Please design the first length of the left-hand track for a greenhouse spray boom. Take the first truss hanger as zero. Hangers of 12 mm rod enter from the outer side at 0 and 3,000 mm, each drawn in by an M6 screw from the inner side. The next length butts on at 3,600 mm, over an inner joiner of 26.9 mm outside diameter held by a horizontal M6 bolt at 3,500 mm. An M12 buffer bolt stands vertically at 540 mm. The near end may run up to 250 mm behind zero.

Grooved wheels of 17.85 mm groove radius roll on top, two at a time, 790 mm apart, with 170 N each. The air is wet and carries fertiliser. We need 300 a year.

The wheel groove and the joiner both point to standard pipe of 33.7 x 3.2 mm. It leaves 1 mm in the groove's radius and has a 27.3 mm bore for the joiner.

Centred in a simply supported 3 m span, the wheels give 170 x 1.105 = 188 N m, or 88 MPa. At the buffer hole a wheel close by gives 124 N m on 1,150 mm³, or 108 MPa. S355 carries both easily.

The pipe is sawn to 3,800 mm, so it stands 200 mm past the first hanger. All holes are drilled before galvanising, so their edges are coated too. The joiner has only 0.4 mm of play in the bore, and if it is galvanised as well, 0.07 mm of zinc on each surface takes 0.28 mm of that. An inner weld bead would stop it, so the pipe must be ordered with the bead removed and a bore of at least 27.3 mm, and zinc runs are cleared from the joint end until the joiner slides in. At each hanger a 12.5 mm hole goes through the outer wall only, and a 6.6 mm hole through the inner one; the rod's end then bears against the inside of the far wall. The buffer hole is 12.5 mm through both walls, and the joint hole 6.6 mm. Nothing is welded on, so the rail ships as a plain pipe.

CAD program (CadQuery, mm):

```python
"""Left rail. The finished pipe is centred on y = 0, with the first hanger at y = -1700 and the outer side toward -x.

The track constants below count y from a point 1500 mm past the first hanger.
"""

import cadquery as cq

CLEAR = {6: 6.6, 12: 12.5}
RAIL_D, RAIL_WALL = 33.7, 3.2
HANGER_D = 12
HANGER_Y, HANGER_PITCH = 1500, 3000
HANGER_YS = [HANGER_Y + k * HANGER_PITCH for k in (-1, 0)]
JOINT_Y = HANGER_Y + HANGER_PITCH / 5  # where the rail bends least: 70 N m
FIRST_RAIL = (HANGER_YS[0] - 200, JOINT_Y)
JOINER_BOLT = 100
FRAME_FRONT = -425
WHEEL_ROOT = 50
AXLE_Y = FRAME_FRONT + 55
TRAVEL = (-550, 3990)
BUFFER_D = 30
NEAR_STOP = TRAVEL[0] + AXLE_Y - (WHEEL_ROOT + BUFFER_D) / 2

length = FIRST_RAIL[1] - FIRST_RAIL[0]
middle = sum(FIRST_RAIL) / 2
hanger_points = [(y - middle, 0) for y in HANGER_YS]

pipe = (
    cq.Workplane("XZ")
    .circle(RAIL_D / 2)
    .circle(RAIL_D / 2 - RAIL_WALL)
    .extrude(length / 2, both=True)
)

outer_side = cq.Workplane("YZ", origin=(-RAIL_D / 2, 0, 0))
inner_side = cq.Workplane("YZ", origin=(RAIL_D / 2, 0, 0))

hanger_holes = outer_side.pushPoints(hanger_points).circle(CLEAR[HANGER_D] / 2).extrude(8)
hanger_screw_holes = inner_side.pushPoints(hanger_points).circle(CLEAR[6] / 2).extrude(-8)
buffer_hole = (
    cq.Workplane("XY", origin=(0, NEAR_STOP - middle, -RAIL_D / 2))
    .circle(CLEAR[12] / 2)
    .extrude(RAIL_D)
)
joiner_hole = (
    outer_side.center(JOINT_Y - JOINER_BOLT - middle, 0)
    .circle(CLEAR[6] / 2)
    .extrude(RAIL_D)
)

result = (
    pipe.cut(hanger_holes)
    .cut(hanger_screw_holes)
    .cut(buffer_hole)
    .cut(joiner_hole)
)
```
